Each of the four rolling cutters on a tunnelling machine turns on a fixed axle like this one, 48 a year, and loads it with up to 90 kN across and some thrust endwise, in abrasive slurry. From the cutter's centre outwards, each side has a taper roller bearing of 40 mm bore from 12 to 32 mm and a face seal of 40 mm bore up to 45 mm; a spacer of 40.2 mm bore, 27.5 mm long, keeps the two bearings' inner rings apart, and all of these must be clamped together endwise. The axle rests in a seat 12 mm behind its centre line, from 54 to 90 mm on each side, with M12 threads at 72 mm, between cheeks 32.4 mm apart; steel faces at 54.2 mm stop it endwise.

Bending sets the material. Each seat gives 45 kN at 72 mm and each bearing takes it at about 22 mm, so the middle sees 2,250 Nm. On a 40 mm shaft that is 358 MPa, more than plain structural steel stands, hence 42CrMo4.

Bearings and seals slide on from one end. At the other a 52 mm collar, from 45 to 54 mm, stops them; opposite it an M40 x 1.5 thread takes a slotted nut in the same 9 mm. The journal is ground 0.03 mm over 40 mm, so the cones sit tight yet pass freely over the thread. Collar and nut also meet the end stops.

The ends are milled to 24 mm thick, which puts the flat 12 mm behind the centre, and 32 mm wide to fit the cheeks. A 13.5 mm hole in each takes an M12 screw that only holds the axle down.

CAD program (FreeCAD, mm):

```python
"""Disc axle. The nut clamps seals, cones and spacer against the collar."""

import math
import FreeCAD as App
import Part
from FreeCAD import Vector

CLEAR = {3: 3.4, 4: 4.5, 5: 5.5, 6: 6.6, 8: 9, 10: 11, 12: 13.5, 16: 17.5, 20: 22, 24: 25}
LEAD_IN = 1
CENTRE_HOLE = 4
TIGHT = 0.03
TAPER_ROLLER_BEARING_BORE = 40  # bore
AXLE_L, AXLE_FLATS, AXLE_W, AXLE_END_D, AXLE_SCREW = 180, 24, 32, 38, 72
AXLE_SHOULDER, AXLE_COLLAR_D, AXLE_M, AXLE_RELIEF = 54, 52, 40, (37.7, 3)
AXLE_NUT_T = 9
AXLE_GRIP = AXLE_SHOULDER - AXLE_NUT_T
SIDES = (1, -1)


def tan(angle):
    return math.tan(math.radians(angle))


def half_section(*points):
    """The (radius, z) outline of a round piece."""
    corners = [Vector(r, 0, z) for r, z in points]
    return Part.Face(Part.makePolygon([*corners, corners[0]]))


def centre_hole(z, inward):
    """Two corners of a turned section."""
    return (0, z + inward * CENTRE_HOLE), (CENTRE_HOLE * tan(30), z)


def axle_section():
    half, end, r, collar, screw = AXLE_L / 2, AXLE_END_D / 2, (TAPER_ROLLER_BEARING_BORE + TIGHT) / 2, AXLE_COLLAR_D / 2, AXLE_M / 2
    relief, start = AXLE_RELIEF[0] / 2, LEAD_IN - AXLE_GRIP
    journal = start + AXLE_RELIEF[1]
    return [*centre_hole(-half, 1), (end - LEAD_IN, -half), (end, LEAD_IN - half), (end, -AXLE_SHOULDER), (screw, LEAD_IN - AXLE_SHOULDER), (screw, start), (relief, start), (relief, journal),
            (screw - LEAD_IN / 2, journal), (r, journal + LEAD_IN / 2), (r, AXLE_GRIP), (collar, AXLE_GRIP), (collar, AXLE_SHOULDER), (end, AXLE_SHOULDER), (end, half - LEAD_IN), (end - LEAD_IN, half), (0, half)]


axle = half_section(*axle_section()).revolve(Vector(0, 0, 0), Vector(0, 0, 1), 360)
flats = Part.makeBox(AXLE_FLATS, AXLE_W, 2 * AXLE_L, Vector(-AXLE_FLATS / 2, -AXLE_W / 2, -AXLE_L))
for way in SIDES:
    around = Part.makeCylinder(AXLE_COLLAR_D, AXLE_L / 2, Vector(0, 0, way * AXLE_SHOULDER), Vector(0, 0, way))
    axle = axle.cut(around.cut(flats)).removeSplitter()
for way in SIDES:
    hole = Part.makeCylinder(CLEAR[12] / 2, AXLE_FLATS, Vector(-AXLE_FLATS / 2, 0, way * AXLE_SCREW), Vector(1, 0, 0))
    axle = axle.cut(hole)

result = axle.removeSplitter()
Part.show(result)
```
